Design the panel of a fold-down door, 560 mm wide and 278 mm high, for a benchtop instrument. Heights are from its lower edge, sideways sizes from its middle. Two hinges at ±190 mm each take two M4 screws, 25 mm apart, 19 mm up. Stay brackets take M3 screws at ±241 mm, 55 and 88 mm up. Catch magnets of 12 x 6 mm sit at ±200 mm, 219.5 mm up. A window pane of 442 x 147 x 4 mm, centred 111 mm up, seats on 3 mm foam squeezed by a third; a 1 mm frame screwed on from behind holds it, with M3 screws at ±79 and ±237 mm, 194 mm up, and at 0 and ±130 mm, 24 mm up. Above 230 mm the housing steps back, so fingers can reach behind the door. A spring, anchored by M4 screws at -158 and -148 mm, 22.5 mm up, balances a 3 kg door, 0.8 kg of it fittings. It is wiped with ethanol. 300 a year.

The door needs a rebate, threads and magnet pockets, all from behind. Folded sheet would need welded-in bosses for these. I mill it from 9 mm aluminium 6061 and powder coat it. The threads and magnet pockets are plugged for this: the pockets are only 0.1 mm wider than the magnets, and a coat of 0.06 to 0.08 mm a side would close that gap.

The thickness adds up from the window: a 3 mm lip in front, foam squeezed to 2 mm, then the 4 mm pane flush with the back. The opening is 430 x 135 mm with 16 mm corners that a cutter can follow. The rebate is 7 mm wide for a 6 mm lap, so the pane has 1 mm all round to grow.

Magnet pockets 6 mm deep leave 3 mm of front. The hinge threads are 6.1 mm deep and stay blind; the four for the stay brackets go right through and show in front. Over the top 45 mm the back tapers, down to 6 mm at the edge, as a finger grip. The volume is 0.79 dm³, so the panel weighs 2.1 kg and, with 0.8 kg of fittings, suits the spring.

The model, in build123d:

```python
"""Door. Its front is at y = 0; z counts from the bench, 20 mm below the door's lower edge."""

from build123d import *

BACK = (0, 1, 0)
FRONT = (0, -1, 0)
SIDES = (-1, 1)
STANDING = (Align.CENTER, Align.CENTER, Align.MIN)
CUT = Mode.SUBTRACT
THREAD_PITCH = {3: 0.5, 4: 0.7, 5: 0.8}
THIN = 1
WIDTH = 560
BASE_Z = 10
BASE_T = 10
FLOOR = BASE_Z + BASE_T
HALF = WIDTH / 2
CATCH_D = 12
CATCH_T = 6
CATCH_X = 200
CATCH_Z = 239.5
GLUE_GAP = 0.1
DOOR_H, DOOR_T, DOOR_EDGE, DOOR_TAPER = 278, 9, 6, 45
DOOR_TOP = FLOOR + DOOR_H
WINDOW, WINDOW_R, WINDOW_Z = (430, 135), 16, 131
PANE_Y = 3
PANE_LAP = 6
TRIM_TAB = (169, 36)
TRIM_SCREWS = [(x, 214) for x in (-237, -79, 79, 237)] + [(x, 44) for x in (-130, 0, 130)]
HINGE_X = 190
HINGE_R = 5.5
HINGE_HOLES = 12.5
HINGE = Vector(0, DOOR_T + HINGE_R, FLOOR + THIN + HINGE_R)
HINGE_SCREW_X = [s * HINGE_X + t * HINGE_HOLES for s in SIDES for t in SIDES]
ANCHOR_S = 12
ANCHOR_END = 4
ANCHOR_Z = 42.5
ANCHOR_HOLES = (7, 17)
TORSION = Vector(TRIM_TAB[0] - ANCHOR_END, DOOR_T + THIN + ANCHOR_S / 2, HINGE.Z + 1)
ANCHOR_SCREWS = [(x - TORSION.X, ANCHOR_Z) for x in ANCHOR_HOLES]
BRACKET_X, BRACKET_PITCH = 241, 33
STAY_EYE = Vector(0, 25, 91.5)
BRACKET_SCREWS = [(s * BRACKET_X, STAY_EYE.Z + t * BRACKET_PITCH / 2) for s in SIDES for t in SIDES]


def on(point, way, x=None):
    """The place at point whose z runs along way."""
    return Plane(origin=point, x_dir=x, z_dir=way).location


def pegs(points, way, d, length, mode=Mode.ADD):
    with Locations(*[on(p, way) for p in points]):
        Cylinder(d / 2, length, align=STANDING, mode=mode)


def holes(points, way, d, depth):
    pegs(points, way, d, depth, CUT)


def tapped(points, way, d, depth):
    """Blind threads, with the tap drill two pitches deeper."""
    holes(points, way, d, depth)
    holes(points, way, d - THREAD_PITCH[d], depth + 2 * THREAD_PITCH[d])


def at_y(y, spots):
    return [(x, y, z) for x, z in spots]


def panel(xs, ys, r=0, mode=Mode.ADD):
    """A rectangle in a sketch, from edge to edge."""
    with Locations((sum(xs) / 2, sum(ys) / 2)):
        size = abs(xs[1] - xs[0]), abs(ys[1] - ys[0])
        RectangleRounded(*size, r, mode=mode) if r else Rectangle(*size, mode=mode)


def window(grow, mode=Mode.ADD):
    """The window's outline, grown all round, in a sketch."""
    with Locations((0, WINDOW_Z)):
        RectangleRounded(WINDOW[0] + 2 * grow, WINDOW[1] + 2 * grow, WINDOW_R + grow, mode=mode)


with BuildPart() as door:
    with BuildSketch(Plane.XZ):
        panel((-HALF, HALF), (FLOOR, DOOR_TOP))
        fillet(vertices().group_by(Axis.Y)[-1], 6)
        fillet(vertices().group_by(Axis.Y)[0], 2)
        window(0, CUT)
    extrude(amount=-DOOR_T)
    with BuildSketch(Plane.XZ.offset(-PANE_Y)):
        window(PANE_LAP + 1)
    extrude(amount=-DOOR_T, mode=CUT)
    with BuildSketch(Plane.YZ):  # the top edge thins to a finger grip
        Polygon((DOOR_T, DOOR_TOP - DOOR_TAPER), (DOOR_T, DOOR_TOP), (DOOR_EDGE, DOOR_TOP), align=None)
    extrude(amount=HALF, both=True, mode=CUT)
    holes(at_y(0, BRACKET_SCREWS), BACK, 3, DOOR_T)
    tapped(at_y(DOOR_T, TRIM_SCREWS), FRONT, 3, 6)
    tapped(at_y(DOOR_T, [(x, HINGE.Z + HINGE_HOLES) for x in HINGE_SCREW_X] + ANCHOR_SCREWS), FRONT, 4, 6.1)
    holes([(s * CATCH_X, DOOR_T, CATCH_Z) for s in SIDES], FRONT, CATCH_D + GLUE_GAP, CATCH_T)

result = door.part
```
